Between the front and rear landing legs on each side of the drone runs a rail, and the folding spray boom hangs on its middle. Take that middle as datum.

The rail is held by four clamps on the legs, with M3 screws 53.5 mm to either side and 15 mm above and below. The clamps' flat seats reach from 49 to 59 mm out; beyond that they are round and stand proud. The boom's lug is 30 mm wide and has two M4 threads, 9 mm to either side at mid height.

Someone may pull the boom's tip with 33 N in any direction, 927 mm out from the rail. It must not bend for good, as a bent rail points the nozzles wrong. Outdoor use, with chemicals about.

All the seats lie in one plane, so a flat plate does the job: laser cut, tumbled and anodised, with no bending or milling.

A fore-and-aft pull on the boom bends it most. It turns the middle with 33 × 0.927 = 30.6 N m, which the clamps hold with 286 N at either end. At the lug's screws the plate bends with 286 × 44.5 = 12.7 N m. With 4 mm thickness and 40 mm height, less a 4.5 mm hole, that is 134 MPa. In 7075-T6 this is under a third of yield, so the boom comes back to its place. An up or down pull twists each half of the rail with 15.3 N m instead, about 77 MPa in shear, which it also takes.

The height follows from the clamp screws at ±15 mm plus 5 mm of edge. The length is 117 mm, again 5 mm beyond the screws, and stops just before the clamps' round parts. Corners are rounded to 4 mm.

CAD program (FreeCAD, mm):

```python
"""Boom rail."""

import FreeCAD as App
import Part
from FreeCAD import Vector

M3_CLEAR, M4_CLEAR = 3.4, 4.5
LEG_Y = 72
RING_BOLT = 18.5
RAIL_T = 4
RAIL_H = 40
RAIL_BOLT_Z = 15
RAIL_EDGE = 5
LUG_SCREW_Y = 9

length = 2 * (LEG_Y - RING_BOLT + RAIL_EDGE)
rail = Part.makeBox(length, RAIL_H, RAIL_T, Vector(-length / 2, -RAIL_H / 2, 0))
corners = [e for e in rail.Edges if e.BoundBox.ZLength > RAIL_T / 2]
rail = rail.makeFillet(4, corners)

holes = []
for x in (-(LEG_Y - RING_BOLT), LEG_Y - RING_BOLT):
    for y in (-RAIL_BOLT_Z, RAIL_BOLT_Z):
        holes.append(Part.makeCylinder(M3_CLEAR / 2, RAIL_T + 2, Vector(x, y, -1)))
for x in (-LUG_SCREW_Y, LUG_SCREW_Y):
    holes.append(Part.makeCylinder(M4_CLEAR / 2, RAIL_T + 2, Vector(x, 0, -1)))
rail = rail.cut(holes)

result = rail
Part.show(result)
```
